This is the body of a hand tube cutter for 4 to 32 mm tube. Sizes are from the feed axis and the barrel's mouth; the tube enters sideways, opposite the spine.

- Guide a 15 x 14 mm slide without letting it turn. Its wheel axis moves from 2.2 to 35.45 mm ahead of the mouth.
- Clear the wheel, 30 mm across and 3.4 mm thick outside the slide, and its pin, which reaches up to 10 mm either side of the axis with a 9 mm clip.
- Carry two roller stacks, 15 mm across and 18.6 mm long, 57 mm ahead and 7.6 mm either side of the axis. Their pins have 6 mm shanks and M8 x 1 threads.
- Take an M24 x 1 retaining cap at the rear, seated 61.2 mm behind the mouth.
- Hold two glued pads, 20 x 6 and 14 x 5 mm.
- Bear 1,250 N between wheel and rollers.
- Stay light; damp sites; 50,000 a year.

A stiff, light C with many built-in seats, at this volume, suits pressure die casting in A380 aluminium. The spine's inner face is 21.5 mm from the axis, clear of a 32 mm tube. Three drafted pockets core out leg, spine and jaw from one face.

The guide is cored from the rear with 0.8° of draft. That would leave 0.56 mm a side over 40 mm, so the front 40 mm is broached to 15.06 x 14.06 mm, 0.03 mm a side. A 4.1 mm slit takes the wheel at full opening, and notches in the mouth take its pin.

The near roller wall is faced as one seat for both stacks. The pin holes are tapped M8 in the far wall and blind in the near one. They stop 1 mm short of the near face, where an ordinary drill's 1.8 mm point would break out, so their ends are cut with a flat-ended drill. The jaw's lobes stay inside the rollers' 7.5 mm radius so that tube touches only rollers. This leaves about 1.5 mm of metal outside the threads, the frame's weak spot.

The model, in build123d:

```python
"""Frame."""

from math import radians, sqrt, tan
from build123d import *

FRAME_T, BACK_R, EDGE_R, DRAFT = 30, 10.5, 0.6, 1.5
SPINE_IN, SPINE_OUT, JAW_IN, JAW_OUT, JAW_END = 21.5, 38.5, 51, 72, -13.5
LEAN, LEG_IN, LEG_OUT, LEG_FOOT = 24, -3.5, -25, -16  # the leg's faces cross the axis at LEG_IN and LEG_OUT
LEG_R, LEG_IN_R, JAW_R, JAW_IN_R = 19, 8, 27, 9
LOBE_R, VEE_HALF, VEE_R = 5.5, 5, 4
BARREL_D, BARREL_END, WAIST_D, RIM_R, BLEND_R, FOOT_R = 29.5, -40, 28.5, 1.2, 2, 0.5
WAIST = ((-34, 12), (-27, 20))  # each step: where it crosses the axis, and its lean
PANEL_AT, PANEL_L, PANEL_W, PANEL_DEEP = (-3, 12.3), 24, 6, 1
PARTING_H, PARTING_W = 0.15, 0.4  # the bead that the die's halves leave on the middle plane
POCKET_R, POCKET_H, POCKET_DRAFT = 8.1, 18.7, 1
BAND_X, BAND_DEEP, BAND_R = (15, 20, 44), 0.7, 14  # the pocket runs out along the spine as a sunk band: start, full depth, corner
SLIT_W, SLIT_X, SLIT_R, SLIT_ROOT_R = 4.1, -11.2, 15.4, 1.5
SPIGOT_D = 24
GUIDE_PLAY, GUIDE_R, GUIDE_L, CORE_DRAFT = 0.06, 1.5, 40, 0.8  # greased; to size over GUIDE_L from the mouth, and widening behind as cored
NOTCH_D, NOTCH_X, NOTCH_H = 12, 3, 20.8  # lets the wheel pin's head and clip enter the mouth
HOLLOWS = [((-8, 17.5), (-1, 27), (7.5, 7.5), 10.5), ((8, 30.2), (46, 30.2), (5.6, 7.5), 7), ((56, 26.5), (61.5, 22), (8.5, 8.5), 8.5)]
HOLLOW_DRAFT = 2
PADS = {"long": ((28.5, 26.3), 20, 6, 0), "short": ((63.5, 0), 14, 5, 90)}
PAD_TOP, PAD_R = 17, 1
PAD_FLOOR = 12.2
PAD_GLUE = 0.1
WELL_L, WELL_DEEP, WELL_R = 2.5, 0.7, 0.5  # a well under each end of a pad takes its gate's vestige, whichever way round it goes in
ROLLER_X, ROLLER_Y = 57, 7.6
ROLLER = (6, 15, 5, 8.9)  # bore, outside, width, inner ring
SHIM_D = 8.8
SHIM_T = 1.2
SPOT_X, SPOT_D, SPOT_H = 48.5, 32, 4  # the seat is faced flat, over both stacks at once
AXLE_THREAD = 8
AXLE_HOLE, AXLE_HOLE_DEEP = 6, 29
WHEEL_X = 22
WHEEL_OPEN = 2.2
SLIDE_W = 15
SLIDE_H = 14
SLIDE_BACK = 63.5
END_PLAY = 0.1
GUIDE = (SLIDE_W + GUIDE_PLAY, SLIDE_H + GUIDE_PLAY)
FLANGE_X = WHEEL_OPEN - SLIDE_BACK  # at full opening the slide bottoms on the feed screw's flange, which turns just behind the spigot
SPIGOT_END = FLANGE_X + END_PLAY
PAD_H = PAD_TOP - PAD_FLOOR
ROLLER_AT = [(ROLLER_X, -ROLLER_Y), (ROLLER_X, ROLLER_Y)]
STACK_PITCH = ROLLER[2] + SHIM_T
STACK_END = STACK_PITCH + ROLLER[2] / 2
DOWN = (Align.CENTER, Align.CENTER, Align.MAX)


def slope(angle):
    return tan(radians(angle))


def outline(*corners):
    """A polygon to add to the open sketch; a corner's third number is its radius."""
    with BuildSketch(mode=Mode.PRIVATE) as sketch:
        with BuildLine():
            Polyline(*[c[:2] for c in corners], close=True)
        make_face()
        for x, y, radius in [c for c in corners if len(c) == 3]:
            fillet(sketch.vertices().sort_by_distance((x, y, 0))[0], radius)
    return sketch.sketch


def roller_pocket(mouth=JAW_END - 1):
    """The room for both roller stacks, and its band along the spine."""
    def wider(y):
        return (ROLLER_Y + SHIM_D / 2 - y) * slope(POCKET_DRAFT)

    back, corner = ROLLER_X + POCKET_R, ROLLER_Y + POCKET_R * slope(35)
    (start, full, turn), floor = BAND_X, SPINE_IN + BAND_DEEP
    with BuildPart(mode=Mode.PRIVATE) as pocket:
        with BuildSketch():
            add(outline((start, SPINE_IN - 0.3), (start - wider(mouth), mouth), (back + wider(mouth), mouth), (back, corner, POCKET_R),
                        (turn, floor, BAND_R), (full, floor, BAND_R)))
        extrude(amount=FRAME_T / 2, both=True)
        with BuildSketch(Plane.YZ):
            ends = [(y, POCKET_H / 2 + wider(y)) for y in (mouth, floor + 1)]
            add(outline(*ends, *[(y, -z) for y, z in ends[::-1]]))
        extrude(amount=JAW_OUT, mode=Mode.INTERSECT)
        fillet([edge for edge in pocket.edges() if edge.center().Y > mouth + 1 and edge.center().X > start and abs(edge.center().Z) > 1], 0.6)
    return pocket.part


def wheel_slit(mouth=LEG_FOOT - 1):
    """The room for the wheel in barrel and leg, drafted like the roller pocket and round at its root."""
    with BuildPart(mode=Mode.PRIVATE) as slit:
        with BuildSketch():
            with Locations((WHEEL_OPEN, 0)):
                Circle(SLIT_R)
            add(outline((WHEEL_OPEN - SLIT_R, 0), (WHEEL_OPEN - SLIT_R, mouth), (BAND_X[1], mouth), (BAND_X[1], SLIT_R), (WHEEL_OPEN, SLIT_R)))
            split(bisect_by=Plane((SLIT_X, GUIDE[0] / 2, 0), z_dir=(1, -slope(POCKET_DRAFT), 0)))
        extrude(amount=SLIT_W, both=True)
        for side in (1, -1):
            split(bisect_by=Plane((0, SLIT_R, side * SLIT_W / 2), z_dir=(0, -slope(POCKET_DRAFT), -side)))
        fillet([edge for edge in slit.edges() if edge.center().Y > mouth + 1 and edge.center().X < BAND_X[0] and abs(edge.center().Z) > 1], SLIT_ROOT_R)
    return slit.part


def guide_core():
    """The tapered hole that is cored through the barrel from its rear; it has the guide's size at GUIDE_L from the mouth."""
    under = (GUIDE_L + 0.5) * slope(CORE_DRAFT)
    with BuildPart(mode=Mode.PRIVATE) as core:
        with BuildSketch(Plane.YZ.offset(0.5)):
            RectangleRounded(GUIDE[0] - 2 * under, GUIDE[1] - 2 * under, GUIDE_R - under)
        extrude(amount=SPIGOT_END - 1.5, taper=-CORE_DRAFT)
    return core.part


def hollow(start, end, widths, floor):
    """A drafted pocket with round ends, which may taper from one to the other."""
    run, (first, last) = Vector(end) - Vector(start), [width / 2 for width in widths]
    lean = (last - first) / run.length
    a, b, c, d = [(x - r * lean, side * r * sqrt(1 - lean ** 2)) for side in (-1, 1) for x, r in ((0, first), (run.length, last))]
    with BuildPart(mode=Mode.PRIVATE) as pocket:
        with BuildSketch(Plane((*start, -FRAME_T / 2), x_dir=run, z_dir=(0, 0, 1))):
            with BuildLine():
                Line(a, b)
                ThreePointArc(b, (run.length + last, 0), d)
                Line(d, c)
                ThreePointArc(c, (-first, 0), a)
            make_face()
        extrude(amount=floor + FRAME_T / 2, taper=HOLLOW_DRAFT)
        fillet(pocket.edges().group_by(Axis.Z)[-1], 1.5)
    return pocket.part


def pad_recess(centre, length, width, angle):
    """The room for a pad, which is glued onto the land between two wells."""
    with BuildPart(mode=Mode.PRIVATE) as recess:
        with BuildSketch(Plane.XY.offset(-WELL_DEEP)):
            RectangleRounded(length + 2 * PAD_GLUE, width + 2 * PAD_GLUE, PAD_R)
        extrude(amount=PAD_H, taper=-3)
        fillet(recess.edges().group_by(Axis.Z)[0], WELL_R)
        with BuildSketch():
            Rectangle(length - 2 * WELL_L, 2 * width)
        extrude(amount=-2 * WELL_DEEP, taper=-30, mode=Mode.SUBTRACT)
    return Location((*centre, PAD_FLOOR), (0, 0, angle)) * recess.part


def frame_casting():
    """The frame's cast shape, without spigot and guide."""
    def leg(x, y):
        return x + y * slope(LEAN), y

    with BuildPart() as frame:
        # Leg, spine and jaw, drafted from the middle plane, with a round back
        with BuildSketch() as plan:
            add(outline(leg(LEG_OUT, LEG_FOOT - 2), leg(LEG_IN, LEG_FOOT - 2), (*leg(LEG_IN, SPINE_IN), LEG_IN_R),
                        (JAW_IN, SPINE_IN, JAW_IN_R), (JAW_IN, VEE_HALF, LOBE_R), (ROLLER_X, 0, VEE_R), (JAW_IN, -VEE_HALF, LOBE_R),
                        (JAW_IN, JAW_END, LOBE_R - 0.5), (JAW_OUT, JAW_END), (JAW_OUT, SPINE_OUT, JAW_R), (*leg(LEG_OUT, SPINE_OUT), LEG_R)))
        extrude(amount=FRAME_T / 2)
        draft(frame.faces() - frame.faces().filter_by(Axis.Z), Plane.XY, DRAFT)
        fillet(frame.edges().group_by(Axis.Z)[-1].sort_by(Axis.Y)[-1], BACK_R)
        fillet(frame.edges().group_by(Axis.Z)[-1].sort_by_distance((WHEEL_X, SPINE_IN, 0))[0], EDGE_R)
        mirror(about=Plane.XY)
        # Barrel, with a drafted mouth, blended into the leg's back
        with BuildPart() as barrel:
            with BuildSketch(Plane.YZ):
                Circle(BARREL_D / 2)
            extrude(amount=BARREL_END)
            fillet(barrel.edges().sort_by(Axis.X)[0], RIM_R)
            for side in (1, -1):
                split(bisect_by=Plane((0, 0, 0), z_dir=(-1, 0, -side * slope(DRAFT))))
        fillet([edge for edge in frame.edges(Select.NEW) if edge.center().X < LEG_OUT / 2], BLEND_R)
        # The leg's foot wraps round the barrel
        with BuildSketch(Plane.YZ):
            Rectangle(FRAME_T, 2 * FRAME_T, align=(Align.MAX, Align.CENTER))
            Ellipse(-LEG_FOOT, FRAME_T / 2 + 0.1, mode=Mode.SUBTRACT)
        extrude(amount=BARREL_END, mode=Mode.SUBTRACT)
        fillet([edge for edge in frame.edges(Select.NEW) if edge.center().X < LEG_OUT * 0.7], FOOT_R)
        # Waist between two slanted steps
        with BuildPart(mode=Mode.SUBTRACT) as waist:
            with BuildSketch(Plane.YZ):
                Circle(0.6 * BARREL_D)
                Circle(WAIST_D / 2, mode=Mode.SUBTRACT)
            extrude(amount=2 * BARREL_END)
            for (x, lean), way in zip(WAIST, (1, -1)):
                split(bisect_by=Plane((x, 0, 0), z_dir=(way, -way * slope(lean), 0)))
        pocket = roller_pocket()
        add(pocket, mode=Mode.SUBTRACT)
        # Parting line, round the outline on the middle plane
        middles = [section(part, Plane.XY, mode=Mode.PRIVATE) for part in (barrel.part, waist.part, pocket)]
        with BuildSketch() as parting:
            add([plan.sketch, middles[0]])
            add(middles[1:], mode=Mode.SUBTRACT)
            split(bisect_by=Plane.ZX.offset(LEG_FOOT))
            fillet(parting.vertices().sort_by_distance((JAW_OUT, JAW_END, 0))[0], EDGE_R)
            offset(amount=PARTING_H)
            split(bisect_by=Plane.YZ.offset(BARREL_END + RIM_R + 0.5))
        extrude(amount=PARTING_W / 2, both=True)
        add([wheel_slit(), *(hollow(*sizes) for sizes in HOLLOWS)], mode=Mode.SUBTRACT)
        # Sunk panel for the size marking, and the pads' recesses
        with BuildSketch(Plane.XY.offset(FRAME_T / 2 - PANEL_DEEP)):
            with Locations(PANEL_AT):
                RectangleRounded(PANEL_W - 0.6, PANEL_L - 0.6, 0.8, rotation=-LEAN)
        extrude(amount=2 * PANEL_DEEP, taper=-25, mode=Mode.SUBTRACT)
        add([pad_recess(*sizes) for sizes in PADS.values()], mode=Mode.SUBTRACT)
    return frame.part


with BuildPart() as frame:
    add(frame_casting())
    # Threaded spigot for the retaining cap
    with BuildSketch(Plane.YZ.offset(BARREL_END)):
        Circle(SPIGOT_D / 2)
    extrude(amount=SPIGOT_END - BARREL_END)
    chamfer(frame.edges().sort_by(Axis.X)[0], 0.6)
    # Guide: the cored hole, with the taper shaved out of its front part
    add(guide_core(), mode=Mode.SUBTRACT)
    with BuildSketch(Plane.YZ.offset(1)):
        RectangleRounded(*GUIDE, GUIDE_R)
    extrude(amount=-GUIDE_L - 2, mode=Mode.SUBTRACT)
    with Locations((NOTCH_X, 0, 0)):
        Cylinder(NOTCH_D / 2, NOTCH_H, mode=Mode.SUBTRACT)
    # Flat seat for the roller stacks; holes for their pins, tapped in the far wall and blind in the near one
    with Locations((SPOT_X, 0, STACK_END + SHIM_T)):
        Cylinder(SPOT_D / 2, SPOT_H, align=DOWN, mode=Mode.SUBTRACT)
    with Locations(*[Plane((x, y, -FRAME_T / 2), z_dir=(0, 0, -1)) for x, y in ROLLER_AT]):
        CounterBoreHole(AXLE_HOLE / 2, AXLE_THREAD / 2, FRAME_T / 2, AXLE_HOLE_DEEP)

result = frame.part
```
